A drone's arm is a 40 mm tube whose inner end lies midway between two body plates, each 3 mm thick and 46 mm apart. It is held by a clamp above and below. Design one half; the same piece must serve on both sides, so we need 960 a year. Datum: the clamp's centre on the tube's axis, x along the tube and outward. Both plates have holes for M5 through bolts at (±32, ±25). An M4 screw comes through the lower plate at (-32, 0) into a 4.2 mm hole in the tube, to stop it turning. At full thrust 375 N lifts the arm 638 mm out from the datum, and the plates should take that in their own planes. Outdoors, with vibration.

The moment is 375 × 0.638 = 239 N m. Between plates with their middles 49 mm apart it pulls one plate outward and pushes the other inward with 4.9 kN, which tries to slide the two halves past each other along the tube. So each half has a tooth on one side and a notch on the other. Turned over, the same piece meshes with itself. A tooth 16 by 4 mm takes half the force at 38 MPa in shear, and bears on its notch at about 120 MPa. 7075 leaves ample margin there against vibration.

Metal stays only where it works: two saddles 12 mm wide over the bolts, joined by rails 4 mm thick. The bore is 40.05 mm, and 1 mm between the halves lets the bolts squeeze the tube.

The clocking screw gets a tapped hole in every half, so there is only one kind to mill.

The model, in build123d:

```python
"""Root clamp. Half of a split clamp: two saddles and two rails. The tube runs along x, and the plate lies at +z.

The tooth of each half sits in the notch of the other, so that the pair passes the arm's moment into the planes of the plates."""

from build123d import *

CLEAR = {3: 3.4, 4: 4.5, 5: 5.5, 6: 6.6}
LEAD_IN = 0.5
CLAMP_PLAY = 0.05  # a clamp's bore over its tube
CORNERS = {"front left": (1, 1), "rear left": (-1, 1), "rear right": (-1, -1), "front right": (1, -1)}
PLATE_GAP = 46
TUBE_D = 40
ROOT_X = -638
ROOT_SPAN = 64
CLAMP_W, CLAMP_T, CLAMP_BOLT_Y, CLAMP_GAP = 60, 12, 25, 1
RAIL_Y, RAIL_T, RAIL_R, TOOTH_L, TOOTH_H, TOOTH_PLAY = 22.5, 4, 5.5, 16, 5, 0.1
ROOT_PEG_X = ROOT_X - ROOT_SPAN / 2
UP = (Align.CENTER, Align.CENTER, Align.MIN)
DOWN = (Align.CENTER, Align.CENTER, Align.MAX)
TO_X = Rot(0, 90, 0)


def four(x, y):
    """The corners of a centred rectangle."""
    return [(sx * x, sy * y) for sx, sy in CORNERS.values()]


def rims(part, radius):
    return part.edges().filter_by(GeomType.CIRCLE).filter_by(lambda e: abs(e.radius - radius) < 0.001)


seat, free = (TUBE_D + CLAMP_PLAY) / 2, ROOT_SPAN - CLAMP_T
with BuildPart() as clamp:
    with BuildSketch(Plane.XY.offset(CLAMP_GAP / 2)):
        Rectangle(ROOT_SPAN + CLAMP_T, CLAMP_W)
        with GridLocations(0, 2 * RAIL_Y, 1, 3):
            RectangleRounded(free, 2 * RAIL_Y - RAIL_T, RAIL_R, mode=Mode.SUBTRACT)
    extrude(amount=(PLATE_GAP - CLAMP_GAP) / 2)
    with Locations((0, RAIL_Y, CLAMP_GAP / 2)):
        Box(TOOTH_L, RAIL_T, TOOTH_H + CLAMP_GAP, align=DOWN)
    with Locations((0, -RAIL_Y, CLAMP_GAP / 2)):
        Box(TOOTH_L + TOOTH_PLAY, RAIL_T, TOOTH_H + CLAMP_GAP, align=UP, mode=Mode.SUBTRACT)
    with Locations(TO_X):
        Hole(seat)
    chamfer([rims(clamp, seat).sort_by(Axis.X)[k] for k in (0, -1)], LEAD_IN)
    with Locations(*four(ROOT_SPAN / 2, CLAMP_BOLT_Y)):
        Hole(CLEAR[5] / 2)
    with Locations((ROOT_PEG_X - ROOT_X, 0, 0)):
        Hole(4 / 2)

result = clamp.part
```
